- Closes a robot's shoulder reducer and carries its servo motor. The axis is horizontal; z = 0 is the turret's ring face, z outward.
- Turret: twenty M8 threads on Ø238.
- Reducer case: a Ø221 flange flush with z = 0, with screw heads 8 mm high on it. Inside, a Ø186 collar stands out to z = 17, with an O-ring at z = 11 to 15.
- Turning carrier: bolt heads reach z = 18 within Ø148. A Ø43 input gear runs on through the middle.
- Motor: face at z = 40, Ø130 spigot 8 long, four M8 on Ø180 whose bolts go in 11 mm.
- The reducer is filled with grease from here, and none may leak.
- 12 kg motor, 24 N m peak; 400 a year.

Nearly every surface is round about one axis, so the plate is turned from 6061 and then drilled. A bore of 186 mm fits the reducer's collar and takes its O-ring, which centres the motor, with the input gear on its shaft, on the reducer and seals in one place. A lead-in at its mouth lets the ring slide in.

The stepped inside follows what is there: 222 mm wide and 9 deep over the case's screw heads, then 160 mm wide up to z = 26, 8 mm clear of the carrier's bolts. A web with a 60 mm hole lets the input gear through.

The flange is 275 × 18 mm; a 205 mm boss rises to the motor's face. The motor's threads are 13 mm deep and end blind, with 4 mm of metal left under the drill point, so grease can't climb the bolts. Two M6 ports on opposite sides of the boss let grease in and air out.

CAD program (FreeCAD, mm):

```python
"""Motor plate."""

import math
import FreeCAD as App
import Part
from FreeCAD import Vector


def polar(radius, angle, at=(0, 0)):
    return (at[0] + radius * math.cos(math.radians(angle)), at[1] + radius * math.sin(math.radians(angle)))


def ring(count, circle, start=0, at=(0, 0)):
    """Places spaced evenly on a pitch circle."""
    return [polar(circle / 2, start + 360 * k / count, at) for k in range(count)]


MID = [(0, 0)]
BREAK = 0.5  # lead-in on turned edges and bores, and the chamfer on cut edges that a hand meets
PITCH = {3: 0.5, 4: 0.7, 5: 0.8, 6: 1, 8: 1.25, 10: 1.5, 12: 1.75}
CLEAR = {3: 3.4, 4: 4.5, 5: 5.5, 6: 6.6, 8: 9, 10: 11, 12: 13.5}
RUN_OUT = 3
POINT, JIG_POINT = 140, 118  # carbide drills, and those of the drill press
SEAL_LEAD = (1, 2.5)  # across and along: the lead-in that an O-ring or a seal's back slides over
CASE_D = 186
CASE_RECESS_D = 222
PLATE_BOLTS, MOTOR_PLATE_T, MOTOR_PLATE_H, MOTOR_PLATE_ROOM, PLUG_Z, MOTOR_BOSS_D = ring(20, 238, 90), 18, 40, 26, 23, 205
PLATE_ROOM_D, MOTOR_THREAD = 160, 13  # the motor's threads end blind over the grease
MAIN_MOTOR = dict(spigot=130, nose=8, circle=180)
MOTOR_BOLTS = ring(4, MAIN_MOTOR["circle"], 45)
MOTOR_GROOVE = (134, 3.2)  # at the mouth of its register, for an O-ring 130 x 2.5
MOTOR_RECESS = MAIN_MOTOR["nose"] + 0.5
MOTOR_PLATE_STEPS = (0, [(275, MOTOR_PLATE_T), (MOTOR_BOSS_D, MOTOR_PLATE_H)],
                     [(CASE_RECESS_D, 9), (CASE_D, MOTOR_PLATE_T, SEAL_LEAD, None), (PLATE_ROOM_D, MOTOR_PLATE_ROOM), (60, MOTOR_PLATE_H - MOTOR_RECESS),
                      (MAIN_MOTOR["spigot"], MOTOR_PLATE_H - MOTOR_GROOVE[1]), (MOTOR_GROOVE[0], MOTOR_PLATE_H)])


def level(z):
    """The placement at height z, looking up."""
    return App.Placement(Vector(0, 0, z), App.Rotation())


def lathe_face(corners):
    """A half section for revolve, from corners (radius, z)."""
    points = [Vector(r, 0, z) for r, z in corners]
    return Part.Face(Part.makePolygon(points + points[:1]))


def turned(section):
    return section.revolve(Vector(0, 0, 0), Vector(0, 0, 1), 360)


def sink(body, face, places, corners):
    """Cuts holes of one half section (radius, depth) into a face."""
    tool = turned(lathe_face([(0, 0), *[(r, -depth) for r, depth in corners]]))
    tools = [tool.transformed((face * App.Placement(Vector(x, y, 0), App.Rotation())).toMatrix()) for x, y in places]
    return body.cut(tools)


def hole(body, face, places, d, depth):
    return sink(body, face, places, [(d / 2, 0), (d / 2, depth), (0, depth)])


def tap_drill(size):
    return round(size - PITCH[size] + 0.01, 1)


def drilled(body, face, places, d, depth):
    return sink(body, face, places, [(d / 2, 0), (d / 2, depth), (0, depth + d / 2 / math.tan(math.radians(JIG_POINT / 2)))])


def tapped(body, face, places, size, depth):
    """A blind thread, with the drilled run-out under it."""
    core, floor = tap_drill(size) / 2, depth + RUN_OUT * PITCH[size]
    return sink(body, face, places, [(size / 2, 0), (size / 2, depth), (core, depth), (core, floor),
                                     (0, floor + core / math.tan(math.radians(POINT / 2)))])


def contour(start, steps, way):
    """The corners (radius, z) of an outside (way 1) or a bore (way -1), with a lead-in on each edge that stands out."""
    corners, z = [], start
    for k, (d, end, *leads) in enumerate(steps):
        r, (first, last) = d / 2, (lead or (BREAK, BREAK) for lead in leads or (None, None))
        proud = [j in (-1, len(steps)) or way * (d - steps[j][0]) > 2 * BREAK for j in (k - 1, k + 1)]
        corners += [(r - way * first[0], z), (r, z + first[1])] if proud[0] else [(r, z)]
        corners += [(r, end - last[1]), (r - way * last[0], end)] if proud[1] else [(r, end)]
        z = end
    return corners


def half_section(start, outside, inside):
    bore = contour(start, inside, -1)
    corners = contour(start, outside, 1) + bore[::-1]
    return lathe_face(corners)


PLUG_FACES = [App.Placement(Vector(x, y, PLUG_Z), App.Rotation(Vector(0, 0, 1), Vector(x, y, 0)))
              for x, y in ring(2, MOTOR_BOSS_D, 99)]  # grease in and out, between two bolts
PLUG_THREAD, PLUG_WAY = 10, (MOTOR_BOSS_D - PLATE_ROOM_D) / 2 + 2

plate = turned(half_section(*MOTOR_PLATE_STEPS))
plate = hole(plate, level(MOTOR_PLATE_T), PLATE_BOLTS, CLEAR[8], MOTOR_PLATE_T)
plate = tapped(plate, level(MOTOR_PLATE_H), MOTOR_BOLTS, 8, MOTOR_THREAD)
for face in PLUG_FACES:
    plate = hole(plate, face, MID, 6, PLUG_THREAD)
    plate = drilled(plate, face, MID, tap_drill(6), PLUG_WAY)

result = plate
Part.show(result)
```
